We have to hang a battery charger and a horn between the two main beams of an electric cart. The beams' bottom flanges are 100 mm wide with inner edges 285 mm either side of the cart's middle, and their underside is 138 mm above the floor. The charger weighs 6 kg and has M6 threads in its base, 130 mm either side of the middle, in two rows 160 mm apart; one part goes under each row. The horn weighs 0.25 kg and has one M6 thread, 225 mm to the left on the front row. Both should stand level with the beams' underside. Keep at least 50 mm off the floor. That makes 200 a year.

The load is only about 30 N a piece, so handling and welding decide the form. An angle laid with one leg flat against the flanges' underside gives the charger a level seat at the right height without any packing. The other leg points down and stiffens it over the 570 mm gap.

I use S235 angle, 50 × 50 × 8 mm. It ends 88 mm above the floor, and the 8 mm leg takes a sound fillet weld against a heavy flange. At 750 mm long it laps 90 mm under each beam.

Holes of 6.6 mm stand at ±130 and ±225 mm along the middle of the flat leg. The horn needs only one of the outer pair, but the holes are drilled in a jig after welding, and the symmetry lets that jig lie either way round.

The part in OpenSCAD (millimetres):

```openscad
// Gear bearer, drawn along Z with its heel on the axis. In the cart Y points down:
// y = 0 is the beams' underside, and z = 0 the cart's middle.

$fn = 96;

TRAY_ANGLE = 50;
ANGLE_T = 8;
BEARER_L = 750;
CHARGER_FIX = [130, 80];
HORN_X = 225;
CLEAR_6 = 6.6;
SIDES = [1, -1];
eps = 0.01;

function bearer_holes() =
    [for (side = SIDES, x = [HORN_X, CHARGER_FIX[0]]) [TRAY_ANGLE / 2, side * x]];

// Holes through the flange on y = 0.
module drill(points, d, depth) {
    for (p = points)
        translate([p[0], -eps, p[1]])
            rotate([-90, 0, 0])
                cylinder(d = d, h = depth + 2 * eps);
}

difference() {
    linear_extrude(height = BEARER_L, center = true)
        union() {
            square([TRAY_ANGLE, ANGLE_T]);
            square([ANGLE_T, TRAY_ANGLE]);
        }
    drill(bearer_holes(), CLEAR_6, ANGLE_T);
}
```
